A generator set hangs from one crane hook. Its eye stands in the middle of a flat steel strap, 218 mm wide and 15 mm thick, which lies across the tops of two columns. The columns' inner faces are 1,400 mm apart, and the nearest bolts through the strap are 1,456 mm apart.

On its own the strap would fold up. Design what stiffens it from below, between the columns. About 300 mm of height is free under the strap.

Full of fuel the set weighs 6.05 t, so take 60 kN at the middle, static, with a good reserve for snatching. An exhaust hanger also puts 200 N on one side. Quantity: 300 a year, under a roof but in damp air.

The strap alone has a section modulus of 218 x 15² / 6 = 8,175 mm³. The bending moment is 60 kN x 1.456 m / 4 = 21.8 kN m, which would mean 2,670 MPa. It needs depth.

I fold a channel from 6 mm S355, 196 mm wide and 150 mm deep, with its open side up. Welded to the strap it becomes a closed box with a modulus of about 241,000 mm³ at the lower face: 90 MPa, a quarter of yield. The closed shape also resists twisting when the load hangs out of level.

The channel is 22 mm narrower than the strap, which leaves a ledge of 11 mm on each side for the weld. It is 1,396 mm long, so it drops between the columns with 2 mm at each end. Two bends and a plain rectangular blank are all it takes.

The part in OpenSCAD (millimetres):

```openscad
// Lifting beam.

$fn = 96;

BEND_R = 8;  // inside radius
WIDTH = 1600;
COLUMN_D = 100;
BEAM_W = 196;
BEAM_H = 150;
BEAM_T = 6;
BEAM_L = WIDTH - 2 * COLUMN_D - 4;
eps = 0.01;

// Upright section with rounded bottom corners, from -h up to top.
module trough(w, h, r, top = 0) {
    hull() {
        for (side = [-1, 1])
            translate([side * (w / 2 - r), r - h])
                circle(r);
        translate([-w / 2, r - h])
            square([w, h - r + top]);
    }
}

// Bent sheet, open at the top.
module folded(w, h, t, length, radius) {
    rotate([90, 0, 0])
        linear_extrude(length, center = true)
            difference() {
                trough(w, h, radius + t);
                trough(w - 2 * t, h - t, radius, eps);
            }
}

folded(BEAM_W, BEAM_H, BEAM_T, BEAM_L, BEND_R);
```
